At the top of each fixed mast column, the inner column, of bare aluminium, slides out past a steel stop plate. Put a bearing pad between them.

The plate offers a flat seat 36 mm wide and 76 high. The inner column's face passes 8.3 mm in front of it, and about 0.3 mm of that should remain as play. The column travels 3.5 m at up to 0.59 m/s, dry, many times an hour.

When a box snags on the highest shelf, the inner column leans on one pad with 1.7 kN. The stop plate lifts out for service, so the pad may be fixed from its sliding side. It will wear, and nothing hard may touch the column before it is replaced. Yearly need: 600.

The column's face is bare aluminium and there is no lubrication, so I choose acetal. It comes as flat bar and needs only sawing and drilling.

The pad is 36 × 72 × 8 mm: as wide as its seat, 2 short of it at each end, and 0.3 clear of the column. About 2,270 mm² is left round the screw holes, so 1.7 kN presses with 0.75 MPa.

Two M5 countersunk screws, 40 mm apart, hold it to the plate from the sliding side. Their heads lie 1.5 mm below the face. That depth is the wear allowance: the pad must be changed before it is used up, or steel would score the column.

CAD program (CadQuery, mm):

```python
"""Guide pad."""

import cadquery as cq

STOP_PLATE_Z = (4270, 4346)
STOP_RIDGE_X = (202, 238)
GUIDE_PAD_T = 8
INNER_Y = (337, 381)
PAD_PLAY = 0.3
CLEARANCE = {3: 3.4, 4: 4.5, 5: 5.5, 6: 6.6, 8: 9, 10: 11, 12: 13.5}

face = INNER_Y[1] + PAD_PLAY

result = (
    cq.Workplane("XZ", origin=(sum(STOP_RIDGE_X) / 2, face, sum(STOP_PLATE_Z) / 2))
    .rect(STOP_RIDGE_X[1] - STOP_RIDGE_X[0], STOP_PLATE_Z[1] - STOP_PLATE_Z[0] - 4)
    .extrude(-GUIDE_PAD_T)
    .pushPoints([(0, z) for z in (-20, 20)])
    .cskHole(CLEARANCE[5], 2 * 7.1, 90)
)
```
